- The centre of a robot's waist joint. It lets the torso pitch from -15° to 45° and roll 20° each way on the hips.
- Two yokes hold it, one on each axis. The axes cross at right angles in one plane; their crossing is the datum.
- Each yoke's inner faces stand 34 mm either side of the datum.
- Four steel journals, 14.95 mm in diameter, reach in from those faces to 19 mm from the datum.
- Bearings: bought collar bushes, bore 15, seat 17 and 12 mm long, including a collar 23 mm across and 1 mm thick.
- Load: up to 6.2 kN across either axis, shared by its two journals, and 98 N m of twist about the upright axis.
- No regreasing. 50 a year.

The two axes must meet in one plane, so this is a flat plus, milled from 7075-T6 plate, with a bushed bore in the end of each arm. Each arm is 24 mm square and ends 32.9 mm from the centre. With the 1 mm collar, that leaves 0.1 mm of play to the yoke.

The bores are 17 mm wide and 17 mm deep. They clear the journals' tips and leave the middle solid. The wall beside a bush is 3.5 mm at its thinnest. A journal carries 3.1 kN of the load across its axis. The twist adds 1.75 kN, as the bushes of an axis are centred 56 mm apart. At worst that makes 4.85 kN about 12 mm beyond the bore's floor, or 58 N m. The bored square has a section modulus of about 1,960 mm³, which gives 30 MPa, so steel would only add weight.

The inner corners have a 5.5 mm radius, which suits the cutter and spreads the stress.

CAD program (build123d, mm):

```python
"""Cross."""

import math
from build123d import *

ADD = Mode.ADD
CUT = Mode.SUBTRACT
X = Vector(1, 0, 0)
Y = Vector(0, 1, 0)
LEAD = 0.5  # lead-in chamfer of bores and spigots
BUSH_WALL = 1
END_PLAY = 0.1


def both(corners):
    """The corners of a right half, followed by their mirror images."""
    return [*corners, *((-c[0], *c[1:]) for c in reversed(corners) if c[0])]


def closed(runs):
    """A face from (start, middle, end) arcs and single points, joined by lines."""
    edges = []
    for run, after in zip(runs, runs[1:] + runs[:1]):
        if len(run) == 3:
            edges.append(Edge.make_three_point_arc(*run))
        if (after[0] - run[-1]).length > 1e-6:
            edges.append(Edge.make_line(run[-1], after[0]))
    face = Face(Wire(edges))
    return face if face.normal_at().Z > 0 else -face


def outline(*corners):
    """A polygon through (u, v) corners; (u, v, r) rounds that corner."""
    points, runs = [Vector(*c[:2]) for c in corners], []
    for k, (corner, p) in enumerate(zip(corners, points)):
        if len(corner) < 3 or not corner[2]:
            runs.append((p,))
            continue
        back, on = (points[k - 1] - p).normalized(), (points[(k + 1) % len(points)] - p).normalized()
        half = math.acos(back.dot(on)) / 2
        run = corner[2] / math.tan(half)
        runs.append((p + back * run, p + (back + on).normalized() * corner[2] * (1 / math.sin(half) - 1), p + on * run))
    return closed(runs)


def prism(sketch, along, a, b, mode=ADD):
    """Extrudes from a to b along "x" (sketch in y, z), "y" (x, z), "z" (x, y) or a plane's normal."""
    plane = {"x": Plane.YZ.offset(a), "y": Plane.XZ.offset(-b), "z": Plane.XY.offset(a)}[along] if isinstance(along, str) else along.offset(a)
    extrude([plane * face for face in (sketch if isinstance(sketch, list) else [sketch])], b - a, dir=plane.z_dir, mode=mode)


def spun(profile, at=Plane.XY):
    """The solid that (diameter, height) corners sweep about the plane's normal."""
    return Solid.revolve(at * (Plane.XZ * outline(*((c[0] / 2, *c[1:]) for c in profile))), 360, Axis(at.origin, at.z_dir))


def turned(profile, at=Plane.XY, mode=ADD):
    add([spun(profile, plane) for plane in (at if isinstance(at, list) else [at])], mode=mode)


def fit_bore(seats, d, depth):
    """A reamed or bored seat, with its lead-in."""
    turned([(0, -depth), (d, -depth), (d, -LEAD), (d + 2 * LEAD, 0), (0, 0)], seats, CUT)


def seat(point, normal, across=None):
    normal = Vector(normal).normalized()
    return Plane(point, x_dir=across or (Y if abs(normal.X) > 0.9 else X - normal * normal.X), z_dir=normal)


YOKE_IN = 34
CROSS_ARM = YOKE_IN - BUSH_WALL - END_PLAY
JOURNAL = 15

arm = CROSS_ARM
with BuildPart() as cross:
    prism(outline(*both([(12, -arm), (12, -12, 5.5), (arm, -12), (arm, 12), (12, 12, 5.5), (12, arm)])), "z", -12, 12)
    fit_bore([seat(way * arm, way) for way in (X, Y, -X, -Y)], JOURNAL + 2 * BUSH_WALL, 17)

result = cross.part
```
